Two opposite corners of the aircraft use this hand. It hangs a 12 mm gimbal rail under the body plate and stops the folded corner arm. Datum: the rail's axis, 12 mm below the plate, at the clamp's middle. Seen from above with the aircraft's near end up, outboard is left.

M2.5 threads above the plate lie 3.2 mm outboard, 19.2 mm back; 21 mm outboard, 11.5 mm forward; and 12 mm inboard, 30.5 mm forward, where forward is towards that end. A cap closes under the rail, with screws 9.5 mm either side.

The arm's pivot is 10 mm outboard, 30.6 mm forward and 18 mm up; the arm points 30° outboard of forward. Folded, it bears 21 mm below the pivot on a face tilted 12° up, with up to 540 N. The rail brings up to 18 N. Hooks 24 mm across slide along the rail, starting 25 mm back of the clamp. 4,000 a year.

The arm's 540 N outweighs the rail's 18 N, so the piece is mainly a stop with a small saddle beside it. Its odd shape suits a moulding in PA6-GF30.

A wedge runs out beside the rail, 0.6 mm clear of it, to a nose under the pivot. The nose's face has the 12° tilt, so the arm lands flat. The wedge is cored from the plate's side, with 2 mm of wall by the rail and a 3.5 mm floor, which avoids thick nylon.

Three feet, 4 mm thick, spread from it to the threads. Their 3.95 mm holes take pressed-in metal sleeves, so the screws stay tight as the nylon creeps.

The saddle is a 4 mm web with a 6 mm boss at each cap screw, and pilot holes in which the screws form their threads. It stops 0.2 mm above the rail's middle, so the cap can squeeze the tube.

CAD program (CadQuery, mm):

```python
"""Mirrored rail hanger."""

import math
import cadquery as cq

ARM_STEP = 60
CORNER_PIVOT = 175
DIHEDRAL = 4
PLATE_T = 1.5
BELLY = 308  # underside of the bottom plate
DECK = BELLY + PLATE_T
PIVOT_UP = 4.5  # above the deck
AXIS_UP = 17  # from the pivot to the tube's axis
CORNER_FOLD = 90 + DIHEDRAL
DRAFT = 1
RAIL_D = 12
RAIL_X = 77.5
RAIL_DROP = 12  # of their axes under the plate: hooks and grommets to 24 mm across go round them
SPLIT = 0.2  # each half of a clamp stands this far off its middle plane, so that the screws squeeze the tube
LIMITER_L = 4
LIMITER_HOLE = 3.95
CHEEK_T, CHEEK_GAP = 5, 33
CHEEK_Y = (CHEEK_GAP + CHEEK_T) / 2
CHEEK_SCREWS = (-46.5, -11)
ROOT_DRAFT = 0.5
HEEL_X = (19, 23)
HEEL_Z = -16.1
HEEL_LEAN = 12
RAIL_Z = BELLY - RAIL_DROP
HANGER_Y, HANGER_SCREW, HANGER_WEB, HANGER_FOOT = 121, 9.5, 4, LIMITER_L
HANGER_WALL, HANGER_FLOOR, HANGER_BOSS_R, HANGER_CLEAR = 2, 3.5, 3.6, 0.6
NOSE_BLANK, NOSE_Y, WEDGE_SLOPE = 4, (-8, 4), (21, 14)  # a hanger's nose is the stop of the folded corner arm; its underside rises towards the two screws of the cheek
FOOT_ROOTS = [[(-37, -17.5)], [(-6.5, -11.5), (-14, -13)], [(-6.5, 0), (-9.5, -2)]]  # where each foot spreads into the wedge, on the station
CAP_W = 6
CAP_PILOT = 2.1


def tan(angle):
    return math.tan(math.radians(angle))


def outline(points):
    """A closed wire through points (x, y)."""
    return cq.Wire.makePolygon([cq.Vector(x, y, 0) for x, y in points], close=True)


def rounded(corners):
    """A closed wire through corners (x, y, radius)."""
    wire = outline([c[:2] for c in corners])
    for x, y, radius in corners:
        corner = min(wire.Vertices(), key=lambda v: (v.Center() - cq.Vector(x, y, 0)).Length)
        wire = wire.fillet2D(radius, [corner])
    return wire


def drafted(wire, top, depth):
    """A drafted block that hangs from z = top and narrows downward."""
    lower = wire.offset2D(-depth * tan(DRAFT), "intersection")[0]
    block = cq.Solid.makeLoft(
        [wire.moved(cq.Location((0, 0, top))), lower.moved(cq.Location((0, 0, top - depth)))], True
    )
    return cq.Workplane(obj=block)


def taper(r, height, widen=DRAFT):
    """A drafted plug that stands on z = 0 and widens upward."""
    return cq.Workplane(obj=cq.Solid.makeCone(r, r + height * tan(widen), height))


def above(plane, offset=0):
    """The space on the upper side of a plane."""
    return cq.Workplane(plane).workplane(offset=offset).rect(200, 200).extrude(100)


ARM_FRAME = cq.Location((0, 0, PIVOT_UP), (0, 1, 0), -DIHEDRAL) * cq.Location((0, 0, AXIS_UP))  # the arm on its station
HEEL_FRAME = cq.Location((sum(HEEL_X) / 2, 0, HEEL_Z), (0, 1, 0), -HEEL_LEAN)  # the heel's face; z points into the root
HANGER_STATION = cq.Location((-RAIL_X, -HANGER_Y, DECK - RAIL_Z), (0, 0, 1), ARM_STEP) * cq.Location((CORNER_PIVOT, 0, 0))  # the rear right station, seen from its hanger
FOLDED_HEEL = (
    HANGER_STATION
    * cq.Location((0, 0, PIVOT_UP), (0, 1, 0), CORNER_FOLD)
    * cq.Location((0, 0, -PIVOT_UP))
    * ARM_FRAME
    * HEEL_FRAME
)


def on_hanger(x, y):
    """A place of the station in the hanger's sketch."""
    return (HANGER_STATION * cq.Location((x, y, 0))).toTuple()[0][:2]


HANGER_FEET = [on_hanger(CHEEK_SCREWS[0], -CHEEK_Y), on_hanger(CHEEK_SCREWS[1], -CHEEK_Y), on_hanger(CHEEK_SCREWS[1], CHEEK_Y)]
NOSE_FOOT = (FOLDED_HEEL * cq.Location(((HEEL_X[1] - HEEL_X[0]) / 2 + 0.5, 0, 0))).toTuple()[0]  # lower edge of the stop
WEDGE_SIDE = RAIL_D / 2 + HANGER_CLEAR
WEDGE_FLOOR = cq.Plane(
    origin=NOSE_FOOT,
    xDir=(1, 0, tan(WEDGE_SLOPE[0])),
    normal=(-tan(WEDGE_SLOPE[0]), tan(WEDGE_SLOPE[1]), 1),
)


def rail_seat():
    return cq.Workplane("XZ").circle(RAIL_D / 2).extrude(CAP_W, both=True)


def hanger_pocket():
    """Cores the wedge from the plate's side."""
    side = WEDGE_SIDE + HANGER_WALL
    wire = rounded([
        (side, HANGER_BOSS_R, 0.7),
        (side + 3, HANGER_BOSS_R, 0.7),
        (*on_hanger(CHEEK_SCREWS[1] + 2.5, -CHEEK_Y + HANGER_BOSS_R + 3), 1.5),
        (side, on_hanger(-3.5, 2)[1], 0.9),
    ])
    return drafted(wire, RAIL_DROP + 1, 2 * RAIL_DROP).intersect(above(WEDGE_FLOOR, HANGER_FLOOR))


def make_rail_hanger():
    """The rail runs along Y through the origin. Three cheek screws hold it; beside the rail a hollow wedge runs out into the folded arm's stop."""
    front, back = NOSE_BLANK, HANGER_FEET[0][1]
    wedge = outline([
        (WEDGE_SIDE, on_hanger(front, NOSE_Y[1])[1]),
        (WEDGE_SIDE, back),
        (WEDGE_SIDE + HANGER_FLOOR, back),
        (HANGER_SCREW + HANGER_BOSS_R, -1),
        on_hanger(CHEEK_SCREWS[1] + 3, HANGER_BOSS_R - CHEEK_Y),
        on_hanger(front, NOSE_Y[0]),
    ])
    hanger = (
        drafted(wedge, RAIL_DROP, 2 * RAIL_DROP)
        .intersect(above(WEDGE_FLOOR))
        .intersect(above(cq.Plane.XY(NOSE_FOOT)))
        .cut(above(cq.Plane(FOLDED_HEEL)))
    )
    for (x, y), roots in zip(HANGER_FEET, FOOT_ROOTS):
        for root in roots:
            root_x, root_y = on_hanger(*root)
            length = math.hypot(root_x - x, root_y - y) + 2 * HANGER_BOSS_R
            angle = math.degrees(math.atan2(root_y - y, root_x - x))
            slot = cq.Workplane("XY").center((x + root_x) / 2, (y + root_y) / 2).slot2D(length, 2 * HANGER_BOSS_R, angle)
            hanger = hanger.union(drafted(slot.val(), RAIL_DROP, HANGER_FOOT))
    saddle = cq.Workplane("XY").rect(2 * HANGER_SCREW, HANGER_WEB)
    hanger = hanger.union(drafted(saddle.val(), RAIL_DROP, RAIL_DROP - SPLIT))
    for s in (1, -1):
        place = (s * HANGER_SCREW, 0, SPLIT)
        hanger = hanger.union(taper(CAP_W / 2, RAIL_DROP - SPLIT).translate(place))
        hanger = hanger.cut(taper(CAP_PILOT / 2, RAIL_DROP, -ROOT_DRAFT).translate(place))
    holes = (
        cq.Workplane("XY", origin=(0, 0, RAIL_DROP))
        .pushPoints(HANGER_FEET)
        .circle(LIMITER_HOLE / 2)
        .extrude(HANGER_FOOT, both=True)
    )
    return hanger.cut(hanger_pocket()).cut(rail_seat()).cut(holes)


result = make_rail_hanger().mirror("YZ")
```
